A cutting machine's carriage is driven along a 2.5 m bed by a pinion with 20 teeth, module 1 and 20 degrees, and this part is the rack that it climbs along. The seat is flat, with an upright shoulder along the back; 9 mm in front of the shoulder runs a slot for M5 square nuts, and the pinion's upright axis stands 29 mm in front of it. The pinion's teeth reach from just below the seat to 15 mm above it, and the carriage passes 22 mm above the seat. Peak force is 480 N along the row and 175 N towards the shoulder, among dust and scale. Owners should be able to renew a worn stretch alone, and our zinc bath takes up to a metre. We build 300 machines a year, each with a full row.

A length of about half a metre fits the bath and lets an owner renew a fifth of the row. I take 159 teeth: 159 × π = 499.5 mm, less 0.2 mm, so that neighbours never push each other off pitch. Each end lies in half a tooth gap, and a short mating rack laid across the joint sets the spacing.

The stock is bright C45 flat bar, 20 × 15 mm. The 15 mm is all the height that the pinion covers. Bending stress in the rack's teeth is about 480 / (15 × 1 × 0.48) = 67 MPa. Their flanks meet the pinion's at about 190 × 2.5 × √(480 / (15 × 20)) = 600 MPa, which soft C45 doesn't bear endlessly; but that is the peak, and each rack tooth is loaded only once a pass, so the rack needs no hardening. Grit wears soft flanks sooner, and a worn length is then renewed. The back bears on the shoulder, 19 mm behind the pitch line.

Four M5 screws at 150 mm spacing stand in counterbores 5.5 mm deep, which sink their 5 mm heads. The bar is drilled first and its teeth are cut after that; zinc keeps off rust.

CAD program (FreeCAD, mm):

```python
"""Track rack. Its underside, z = 0, lies on the seat; y = 0 is the middle of the nut slot, 9 mm in front of the shoulder, and the teeth look to +y."""

from math import pi, radians, tan
import FreeCAD as App
import Part
from FreeCAD import Vector

MODULE = 1
PRESSURE_ANGLE = 20
PITCH = pi * MODULE
CLEAR = {3: 3.4, 4: 4.5, 5: 5.5, 6: 6.6, 16: 16.5}
COUNTERBORE = {3: 6.5, 5: 9.5}
RAIL_PITCH = 150
RACK_W = 20
RACK_H = 15
RACK_BACK = 9
RACK_TEETH = 159
RACK_SINK = 5.5
RACK_L = RACK_TEETH * PITCH - 0.2  # each length ends in half a gap; a short mating rack laid over a joint sets its pitch
RACK_LINE = RACK_W - RACK_BACK - MODULE
UP = Vector(0, 0, 1)
RACK_SCREWS = [RAIL_PITCH * (k - 1.5) for k in range(4)]


def holes(shape, points, way, d, depth):
    """Holes from points on a face that looks that way."""
    return shape.cut([Part.makeCylinder(d / 2, depth, p, way * -1) for p in points])


def counterbores(shape, points, way, d, depth, sink):
    shape = holes(shape, points, way, CLEAR[d], depth)
    return holes(shape, points, way, COUNTERBORE[d], sink)


def tooth_gap(middle, line):
    """Corners (along, across) of one gap of a rack whose pitch line lies at line."""
    flank = tan(radians(PRESSURE_ANGLE))
    return [(middle + side * (PITCH / 4 + rise * flank), line + rise) for side, rise in ((-1, MODULE), (-1, -1.25 * MODULE), (1, -1.25 * MODULE), (1, MODULE))]


def rack_outline(teeth, length, back, line):
    edge = [p for k in range(teeth + 1) for p in tooth_gap((k - teeth / 2) * PITCH, line)][2:-2]
    root = edge[0][1]
    corners = [(-length / 2, -back), (length / 2, -back), (length / 2, root), *edge[::-1], (-length / 2, root)]
    points = [Vector(x, y, 0) for x, y in corners]
    return Part.Face(Part.makePolygon(points + points[:1]))


rack = rack_outline(RACK_TEETH, RACK_L, RACK_BACK, RACK_LINE).extrude(Vector(0, 0, RACK_H))
rack = counterbores(rack, [Vector(x, 0, RACK_H) for x in RACK_SCREWS], UP, 5, RACK_H, RACK_SINK)

result = rack
Part.show(result)
```
